A soft stop is wanted for the bottom of a pneumatic cylinder's stroke. It stays on the piston, which must come to rest 2 mm above the end plate.

Measured up from the piston's lower face, the piston has a 70 mm bore 4 mm deep, with a 72 mm groove from 2 to 4 mm. Above that the hollow is 58 mm wide. The end plate is flat between diameters 53 and 73.

The moving parts weigh about 2.8 kg and arrive at 0.2 m/s; air then presses them down with up to 3.1 kN. For the next lift, air comes in at the cylinder wall and must reach the whole underside of the piston at once. Expect -10 to 60 °C and a trace of grease. It should go in by hand, without tools. 5,000 a year.

TPU takes knocks and stretches enough to snap in, and a ring like this moulds in a simple two-plate tool, parted under its collar.

The ring is 70 mm outside, 58 inside and 6 high: 4 mm sit in the piston and 2 mm stand proud. Its upper 2 mm widen to 71.5 mm. That collar squeezes through the 70 mm bore and springs into the 72 mm groove, helped by a 0.7 mm chamfer.

A closed ring would seal against the plate and keep the air from the middle of the piston. Four notches, 8 mm wide and 1.2 deep, cross the sole to let it in. About 920 mm² of sole remains, so 3.1 kN presses it with 3.3 MPa.

CAD program (CadQuery, mm):

```python
"""Lower bumper, drawn from its sole up: z = 0 lies on the end plate, and the piston's lower face is at z = 2."""

import cadquery as cq

HOLLOW_D = 58
SKIRT_D, SKIRT_DEPTH = 70, 4
COLLAR_GROOVE_D, COLLAR_GROOVE_Z = 72, 2
LOWER_BUMPER_PROUD, AIR_NOTCHES, AIR_NOTCH_W, AIR_NOTCH_DEPTH = 2, 4, 8, 1.2  # the notches let air under the piston
BARB_D, BARB_Z = COLLAR_GROOVE_D - 0.5, LOWER_BUMPER_PROUD + COLLAR_GROOVE_Z
SOLE_CHAMFER, BARB_CHAMFER = 0.5, 0.7

top = LOWER_BUMPER_PROUD + SKIRT_DEPTH
bumper = (
    cq.Workplane("XZ")
    .polyline([
        (HOLLOW_D / 2, 0),
        (SKIRT_D / 2 - SOLE_CHAMFER, 0),
        (SKIRT_D / 2, SOLE_CHAMFER),
        (SKIRT_D / 2, BARB_Z),
        (BARB_D / 2, BARB_Z),
        (BARB_D / 2, top - BARB_CHAMFER),
        (BARB_D / 2 - BARB_CHAMFER, top),
        (HOLLOW_D / 2, top),
    ])
    .close()
    .revolve(360, (0, 0, 0), (0, 1, 0))
)
notches = (
    cq.Workplane("XY")
    .polarArray((SKIRT_D + HOLLOW_D) / 4, 0, 360, AIR_NOTCHES)
    .rect(SKIRT_D - HOLLOW_D, AIR_NOTCH_W)
    .extrude(AIR_NOTCH_DEPTH)
)

result = bumper.cut(notches)
```
